Spray can enter a kiosk's change tray from the front. Behind the tray's back wall stand a receipt printer and a coin hopper, with a power supply below. Close the gaps where their outlets pass through the wall.

Datum: the tray's mid-width, at the height of the outlets.

- Printer outlet: 88 × 12 mm, centred at x = −20, in a wall opening of 93 × 20 mm.
- Hopper outlet: 32 × 14 mm, centred at x = 51, in an opening of 37 × 22 mm.
- Both are rigid, enter straight from behind and draw back 20 mm for service, many times over.
- The wall's rear face is flat, painted stainless steel. Free area: x = ±73, 23 mm up, 50 mm down. Free depth: 22 mm.
- The units' positions vary by a millimetre or so.
- 0 to 50 °C, wet on one side. 150 a year.

A soft collar on the wall suits outlets that come and go and are never quite in the same place. One piece serves both: a 144 × 42 mm rectangle of closed-cell sponge, 6 mm thick, glued to the wall's rear face. Closed cells do not soak up the spray. The shape is flat and is cut from sheet without a mould.

Its openings are 84 × 8 mm and 28 × 10 mm, which is 2 mm smaller than the outlets on every side. The sponge is stretched round them and still touches if a unit sits a millimetre off. Corners of 1 mm radius keep the cuts from tearing.

The 42 mm height leaves 10 mm of glued face above and below the larger wall opening. Beside the hopper only 2.5 mm is left, since the tray's end is close; that strip needs care in gluing.

The part in OpenSCAD (millimetres):

```openscad
// Outlet seal. It grips the noses of printer and hopper, so that spray stays in the tray. Origin level with them.

$fn = 96;

PLAY = 1;
TRAY_AT = [-130, 865];
TRAY_W = 146;
OUTLET_SEAL = [TRAY_W - 2 * PLAY, 42, 6];  // a sponge on the tray's back shuts the gaps round the outlets
OUTLET_BITE = 2;
SLIDE_Y = 225;
PRINTER_AT = [-150, SLIDE_Y];
PRINTER_NOSE = [88, 12];
HOPPER_AT = [-38, SLIDE_Y];
HOPPER_NOSE = [32, 14];
HOPPER_NOSE_X = -41;
OUTLETS = [
    [PRINTER_AT[0] - TRAY_AT[0], PRINTER_NOSE],
    [HOPPER_AT[0] + HOPPER_NOSE_X - TRAY_AT[0], HOPPER_NOSE]
];

module rounded_rect(width, height, r) {
    offset(r = r)
        square([width - 2 * r, height - 2 * r], center = true);
}

module seal() {
    linear_extrude(height = OUTLET_SEAL[2])
        difference() {
            rounded_rect(OUTLET_SEAL[0], OUTLET_SEAL[1], 2);
            for (outlet = OUTLETS)
                translate([outlet[0], 0])
                    rounded_rect(outlet[1][0] - 2 * OUTLET_BITE, outlet[1][1] - 2 * OUTLET_BITE, 1);
        }
}

seal();
```
